A radar altimeter hangs under the front of a drone, and this bracket carries it.

Measure from the middle of the radar's front face: x forward, y left, z up. The radar weighs 160 g and is 48 mm deep, 110 mm wide and 32 mm high. Its front face has M3 threads at y ±35, z 0. Above it, in the same plane x 0, is the front of a sheet-metal tab that reaches from z 46 to 66, with M3 nuts at y ±40, z 58. Two side plates that steady the radar lie against y ±55. Each is screwed to the bracket with M3 at x 4, z 0 and z 46.

The rotors shake it at 48 to 68 Hz, and at full lift with no cargo aboard the radar weighs about 4.4 N. The radar looks down, so nothing may reach below its underside at z -16. One per aircraft, 100 a year.

The radar's face and the tab lie in one plane, so the bracket is a flat plate in front of both. It is 110 mm wide and 4 mm thick, and runs from z -12 to 66, which keeps it above the radar's underside.

The load is only 4.4 N; what matters is that the plate doesn't flap. An 8 x 8 mm post runs up each side edge over the full height and stiffens it. The posts also give the side plates something to screw into: each has two 4 mm holes, 7 mm deep, for M3 heat-set inserts.

Posts and plate in one piece suit printing in PA12. Milled from solid, most of the block would go to chips. The four front screws pass through 3.4 mm holes, and their heads stay clear of the posts. A 56 x 30 mm window between the two rows of screws saves about 7 g.

CAD program (OpenSCAD, mm):

```openscad
// Radar bracket. The middle of the radar's front face is at x 276, y 0, z 92.

$fn = 96;
eps = 0.01;

CLEAR_M3 = 3.4;  // clearance hole
INSERT_L_M3 = 5;  // plain heat-set insert
SHEET = 2;
TRAY_Z = 138;
TRAY_FLANGE = 20;
TRAY_SCREW_Z = 150;
TAB_X = 274;
TAB_SCREW_Y = 40;
RADAR = [48, 110, 32];
RADAR_Z = 92;
RADAR_SCREW_Y = 35;
BRACKET_T = 4;
CHEEK_SCREW_Z = [RADAR_Z, 138];
CHEEK_BOSS = 8;
SIGNS = [1, -1];

RADAR_FACE = TAB_X + SHEET;
low = RADAR_Z - RADAR[2] / 2 + 4;
high = TRAY_Z + TRAY_FLANGE;

// Flat-bottomed hole that starts at the origin and runs against z.
module drill(d, depth) {
    translate([0, 0, -depth])
        cylinder(d = d, h = depth + eps);
}

module punch(spots, d) {
    for (p = spots)
        translate(p)
            circle(d = d);
}

module rounded_rectangle(width, height, r) {
    offset(r = r)
        square([width - 2 * r, height - 2 * r], center = true);
}

module plate_profile() {
    difference() {
        translate([0, (low + high) / 2])
            difference() {
                square([RADAR[1], high - low], center = true);
                rounded_rectangle(56, 30, 6);
            }
        punch([for (s = SIGNS) [s * TAB_SCREW_Y, TRAY_SCREW_Z]], CLEAR_M3);
        punch([for (s = SIGNS) [s * RADAR_SCREW_Y, RADAR_Z]], CLEAR_M3);
    }
}

module bracket() {
    difference() {
        union() {
            translate([RADAR_FACE, 0, 0])
                rotate([90, 0, 90])
                    linear_extrude(BRACKET_T)
                        plate_profile();
            for (s = SIGNS)
                translate([RADAR_FACE + CHEEK_BOSS / 2, s * (RADAR[1] - CHEEK_BOSS) / 2, (low + high) / 2])
                    cube([CHEEK_BOSS, CHEEK_BOSS, high - low], center = true);
        }
        for (s = SIGNS, z = CHEEK_SCREW_Z)
            translate([RADAR_FACE + CHEEK_BOSS / 2, s * RADAR[1] / 2, z])
                rotate([-s * 90, 0, 0])
                    drill(4, INSERT_L_M3 + 2);
    }
}

bracket();
```
